This is the outer half of the hinge that lets a drone's rotor arm fold down by 80°, where it must stop against the inner half; 900 are needed a year. Measured from the joint face on the arm's axis, it takes a 35 mm arm tube from 8.5 mm outward, a 6 mm hinge pin 26 mm below the axis between fork knuckles 12.2 mm apart, and an 8 mm wide latch on a 4 mm pin 5.5 mm out and 29 mm up, with a 5.5 mm coil spring standing 16 mm out. The rotor lifts with 142 N at 512 mm, power leads with a 16 x 8.4 mm plug pass through the middle, and the joint works in dust and spray.

Thrust puts 142 N x 0.512 m = 73 N m on the joint. Since the pin lies below the tube, a 52 mm flange can take this by butting against the other half. With the pressure taken at the top of the round flange, 52 mm above the pin, the pin sees 1.4 kN, and the 12 mm knuckle bears 19 MPa.

I mill it from 6061-T6, which at 900 a year needs no casting tool. Behind the 10 mm flange, a 42 mm sleeve is slit below and drawn shut on the tube by two M4 screws. A third M4 screw enters the tube's side, to set the rotor's angle and keep the tube in if the clamp slackens.

The keel under the flange is cut back at 40°, half the fold, so that it lands flat on a matching keel at 80°. The lug on top has an 8.2 mm slot for the latch, and a shallow pocket behind it seats the spring. The 28 mm bore passes the plug.

The part in build123d (millimetres):

```python
"""Fold tongue."""

import math
from build123d import *

CLEAR = {3: 3.4, 4: 4.5, 5: 5.5, 6: 6.6}
LEAD_IN = 0.5                                  # on bores
TUBE_D = 35
CLAMP_BORE = TUBE_D + 0.1                      # of the slit clamps, before they are drawn shut
KEY_X = 34
KEY_SEAT = 20.6
KEY_SPOT = 8
FOLD_L, SLEEVE_D, FLANGE_D, FLANGE_T, SOCKET_X, CABLE_BORE = 48, 42, 52, 10, 8.5, 28
PIN_Z = -26
PIN_D = 6
KNUCKLE_R = 6
KEEL_W = 26
TONGUE_W = 12
RELIEF_Z = -17
FOLD_ANGLE = 80
KEEL_L, KEEL_Z, RELIEF_X = 13, -38, KNUCKLE_R + 0.3
EAR_W, EAR_Z, EAR_SCREW_Z, EAR_SCREWS, EAR_SEAT, EAR_SINK = 16, -29.5, -24.5, (27, 41), 6, 7.5
SLIT_W, SLIT_SAW, SLIT_END = 1.5, 40, (30.5, -36)
LUG_W, LUG_Z, LUG_FLOOR, CORNER_R = 20, 34, 21.5, 2.6
LATCH_T = 8
LATCH_X = 5.5
LATCH_Z = 29
LATCH_PIN = 4
SPRING_X = 16
SPRING_D = 5.5
SPRING_Z = (19, 35.5)
LATCH_SLOT = LATCH_T + 0.2
LATCH_PRESS = LATCH_PIN - 0.02
SPRING_SEAT = SPRING_D + 0.5
X, Y, Z = Vector(1, 0, 0), Vector(0, 1, 0), Vector(0, 0, 1)
LOW = (Align.CENTER, Align.CENTER, Align.MIN)
sin, cos, tan = (lambda a, f=f: f(math.radians(a)) for f in (math.sin, math.cos, math.tan))


def rod(at, along, d, length, mode=Mode.ADD):
    with Locations(Plane(origin=Vector(at), z_dir=Vector(along))):
        Cylinder(d / 2, length, align=LOW, mode=mode)


def hole(at, along, d, depth):
    rod(at, along, d, depth, Mode.SUBTRACT)


def lead_in(at, along, d):
    """A chamfer at the mouth of a bore."""
    with Locations(Plane(origin=Vector(at), z_dir=Vector(along))):
        Cone(d / 2 + LEAD_IN, d / 2 - LEAD_IN, 2 * LEAD_IN, align=LOW, mode=Mode.SUBTRACT)


def block(xs, ys, zs, r=0, mode=Mode.ADD):
    """A box between limits, with upright corners of radius r."""
    extrude(Pos(0, 0, min(zs)) * oblong(xs, ys, r), amount=abs(zs[1] - zs[0]), dir=Z, mode=mode)


def outline(points, r=0):
    """A face through corners (x, y) or (x, y, radius); r is the radius of the others."""
    corners, edges, ends = [Vector(*p[:2]) for p in points], [], []
    for k, p in enumerate(points):
        radius, at = p[2] if len(p) > 2 else r, corners[k]
        a, b = (corners[k - 1] - at).normalized(), (corners[(k + 1) % len(points)] - at).normalized()
        half = math.acos(max(-1, min(1, a.dot(b)))) / 2
        ends.append((at + a * radius / math.tan(half), at + b * radius / math.tan(half)))
        if radius:
            edges.append(Edge.make_three_point_arc(ends[k][0], at + (a + b).normalized() * (radius / math.sin(half) - radius), ends[k][1]))
    edges += [Edge.make_line(p[1], q[0]) for p, q in zip(ends, ends[1:] + ends[:1]) if (p[1] - q[0]).length > 1e-6]
    face = Face(Wire(edges))
    return face if face.normal_at().Z > 0 else -face


def oblong(xs, ys, r=0):
    return outline([(xs[0], ys[0]), (xs[1], ys[0]), (xs[1], ys[1]), (xs[0], ys[1])], r)


def both(size):
    return (-size / 2, size / 2)


def lobed(d, lobes, r):
    """A circle with rectangular lobes (width, end, corner radius) above or below it, blended by r."""
    with BuildSketch() as sketch:
        Circle(d / 2)
        for width, end, corner in lobes:
            add(oblong(both(width), (0, end), corner))
        fillet(sketch.vertices().filter_by(lambda v: abs(math.hypot(v.X, v.Y) - d / 2) < 0.01 and abs(v.Y) > 1), r)
    return sketch.sketch


MITRE = [((PIN_Z - z) * tan(FOLD_ANGLE / 2), z) for z in (PIN_Z - KNUCKLE_R, KEEL_Z)]


def fold_half(knuckles, reliefs):
    """Slit sleeve, butting flange, latch lug above and keel below; the two keels' mitres meet to stop the fold."""
    heel, keel = PIN_Z - KNUCKLE_R, (KEEL_W, KEEL_Z, 0)
    with BuildPart() as half:
        extrude(Plane.YZ * lobed(FLANGE_D, [(LUG_W, LUG_Z, 2), keel], 5.5), amount=FLANGE_T, dir=X)
        extrude(Plane.YZ.offset(FLANGE_T) * lobed(SLEEVE_D, [keel], 5.5), amount=KEEL_L - FLANGE_T, dir=X)
        extrude(Plane.YZ.offset(KEEL_L) * lobed(SLEEVE_D, [(EAR_W, EAR_Z, 2)], 5.5), amount=FOLD_L - KEEL_L, dir=X)
        extrude(Plane.XZ * outline([(0, heel), *MITRE, (0, KEEL_Z)]), amount=KEEL_W, both=True, mode=Mode.SUBTRACT)
        hole((SOCKET_X, 0, 0), X, CLAMP_BORE, FOLD_L)
        hole((0, 0, 0), X, CABLE_BORE, SOCKET_X)
        lead_in((FOLD_L, 0, 0), -X, CLAMP_BORE)
        lead_in((0, 0, 0), X, CABLE_BORE)
        block((0, FLANGE_T), both(LATCH_SLOT), (LUG_FLOOR, LUG_Z), mode=Mode.SUBTRACT)
        hole((KEY_X, -KEY_SEAT, 0), -Y, KEY_SPOT, 2)
        hole((KEY_X, 0, 0), -Y, 4, KEY_SEAT)
        for ys in reliefs:
            extrude(Plane.YZ * oblong(ys, (heel - 5, RELIEF_Z), CORNER_R), amount=RELIEF_X, dir=X, mode=Mode.SUBTRACT)
        for y0, y1 in knuckles:
            rod((0, y0, PIN_Z), Y, 2 * KNUCKLE_R, y1 - y0)
        hole((0, -KEEL_W, PIN_Z), Y, PIN_D, 2 * KEEL_W)
        hole((LATCH_X, -LUG_W, LATCH_Z), Y, LATCH_PRESS, 2 * LUG_W)
        slit = outline([(SLIT_END[0] - SLIT_SAW / 2, KEEL_Z - 1), (SLIT_END[0] - SLIT_SAW / 2, SLIT_END[1] + SLIT_SAW / 2, SLIT_SAW / 2), (FOLD_L + 1, SLIT_END[1] + SLIT_SAW / 2), (FOLD_L + 1, KEEL_Z - 1)])
        extrude(Plane.XZ * slit, amount=SLIT_W / 2, both=True, mode=Mode.SUBTRACT)
        for x in EAR_SCREWS:
            hole((x, -SLEEVE_D / 2, EAR_SCREW_Z), Y, 4, SLEEVE_D)
            hole((x, 0, EAR_SCREW_Z), -Y, CLEAR[4], SLEEVE_D / 2)
            hole((x, -EAR_SEAT, EAR_SCREW_Z), -Y, EAR_SINK, SLEEVE_D / 2)
    return half.part


TONGUE = [both(TONGUE_W)], [(-FLANGE_D, -TONGUE_W / 2), (TONGUE_W / 2, FLANGE_D)]

with BuildPart() as tongue:
    add(fold_half(*TONGUE))
    hole((SPRING_X, 0, SPRING_Z[0]), Z, SPRING_SEAT, 5)

result = tongue.part
```
